Beside each servo motor, two round metal sockets, for power and encoder, must be held where a fitter can plug in the cables. Each socket has an M16 thread, a nut 19 across flats on the plug's side, and a shell that reaches 18 mm behind the panel. Two posts with M5 threads stand square to the plugs' direction, 14 mm apart along it. The sockets' shells carry the cables' screens, so they need a lasting electrical contact with this part. The only load is plugging by hand, a few times in the machine's life. It sits in a closed cover with some condensation. Sixty are made a year.

An angle of 2 mm DC01 is enough: a foot of 34 mm on the posts and a shelf of 60 mm for the sockets, both 24 wide. It is laser-cut and bent once.

The foot's 5.5 mm holes lie 12 and 26 mm from the shelf's outer face. The shelf's 16.3 mm holes are 18 and 46 mm up. That spacing of 28 leaves 6 mm between the corners of the two nuts, for a spanner. The lower socket's shell ends up over the nearer of the foot's screws, so the bracket is screwed down before the sockets go in.

Only 3.85 mm of sheet remains on each side of a socket's hole. That is the weak place, and the nut clamped across it helps to bridge it.

Zinc plating resists condensation and, unlike paint, conducts, so the bare surface bonds the two shells to each other.

CAD program (OpenSCAD, mm):

```openscad
// Socket bracket.

$fn = 96;

eps = 0.01;

SHEET = 2;
BRACKET_WIDTH = 24;
BRACKET_DEPTH = 34;
BRACKET_HEIGHT = 60;
BEND_RADIUS = 2 * SHEET;  // outside
BRACKET_SCREWS = [12, 26];  // along the foot
BRACKET_SOCKETS = [18, 46];  // up the shelf
CLEARANCE = 5.5;  // M5
SOCKET_THREAD = 16;

// Points of a quarter circle about the bend's centre, from the shelf to the foot.
function bend(r) = [
    for (k = [0 : $fn / 4])
        let (a = 180 + k * 360 / $fn)
        [BEND_RADIUS + r * cos(a), BEND_RADIUS + r * sin(a)]
];

function reversed(points) = [for (k = [len(points) - 1 : -1 : 0]) points[k]];

// The section of the bent sheet: depth along x, height along y.
module folded() {
    polygon(concat(
        [[0, BRACKET_HEIGHT]],
        bend(BEND_RADIUS),
        [[BRACKET_DEPTH, 0], [BRACKET_DEPTH, SHEET]],
        reversed(bend(BEND_RADIUS - SHEET)),
        [[SHEET, BRACKET_HEIGHT]]
    ));
}

module bracket() {
    difference() {
        rotate([90, 0, 90])
            linear_extrude(BRACKET_WIDTH, center = true)
                folded();

        for (y = BRACKET_SCREWS)
            translate([0, y, -eps])
                cylinder(d = CLEARANCE, h = SHEET + 2 * eps);

        for (z = BRACKET_SOCKETS)
            translate([0, -eps, z])
                rotate([-90, 0, 0])
                    cylinder(d = SOCKET_THREAD + 0.3, h = SHEET + 2 * eps);
    }
}

bracket();
```
